A drone's motor sits on a round plate in the mouth of a thin aluminium pod, and something in the pod must hold that plate. The mouth is 88.4 mm across inside, with a 0.8 mm wall of 5052. The plate is 87.6 mm across and 3 mm thick, comes in from above with a speed controller, 44 mm wide over its screws, hanging aslant under it, and must fit one way round only. The controller leans 38 degrees off upright, down towards the arm, and its case ends 60 mm to the side of the plate's centre, so it goes in along its slant, and only the last 3.5 mm straight down, as the plate enters the mouth. Angles count from the side away from the arm, which puts the controller's lower end at 180 degrees. Air and rain pass through the plate's windows, of which the four largest reach to radius 40 and span about 20 degrees either side of 0, 90, 180 and 270 degrees. The motor pulls up with 46 N and twists with 1.2 N m. Yearly need: 1,200.

The 0.8 mm pod can't hold threads, so a flat ring is welded inside it, with four clinch nuts for the plate. It is cut by laser from 2 mm 5052-H32, the pod's own alloy, which suits the weld.

Its outside is 88.2 mm, 0.1 mm clear of the skin all round for welding. The bore is 81 mm, just outside the plate's windows, so air and water pass and the controller slides through along its slant.

The band that remains is only 3.6 mm wide, too narrow for a nut. Four lugs, 11 mm across at radius 38.5, make the room. They stand at 62, 152, 208 and 298 degrees, close beside the windows and not under them. The spacing is uneven, so the plate's screws line up in one position only. The nuts are pressed in from below, and thrust draws their heads against the ring: because of the uneven spacing, 46 N puts 15 N on two of them and 8 N on the others. Their 4.2 mm holes are drilled true to size, and the ring's metal, squeezed into the groove under each head, holds the nut.

CAD program (CadQuery, mm):

```python
"""Pod ring. Welded in the pod's mouth; the motor plate lies on it and is screwed to its four clinch nuts."""

import math
import cadquery as cq

WELD_GAP = 0.1
CLINCH_HOLE = 4.2
ARM_WALL = 0.8
POD_D = 90
POD_RING_T, POD_RING_BORE, POD_LUG_D = 2, 81, 11
PLATE_SCREW_R, PLATE_SCREW_CLOCK = 38.5, [62, 152, 208, 298]  # unevenly, so that the plate fits one way only


def sin(angle):
    return math.sin(math.radians(angle))


def cos(angle):
    return math.cos(math.radians(angle))


def polar(radius, angle):
    return radius * cos(angle), radius * sin(angle)


PLATE_SCREWS = [polar(PLATE_SCREW_R, a) for a in PLATE_SCREW_CLOCK]

outside = POD_D / 2 - ARM_WALL - WELD_GAP
ring = cq.Workplane("XY").circle(outside).circle(POD_RING_BORE / 2).extrude(POD_RING_T)
lugs = cq.Workplane("XY").pushPoints(PLATE_SCREWS).circle(POD_LUG_D / 2).extrude(POD_RING_T)

result = (
    ring.union(lugs)
    .faces(">Z")
    .workplane(origin=(0, 0, 0))
    .pushPoints(PLATE_SCREWS)
    .hole(CLINCH_HOLE)
)
```
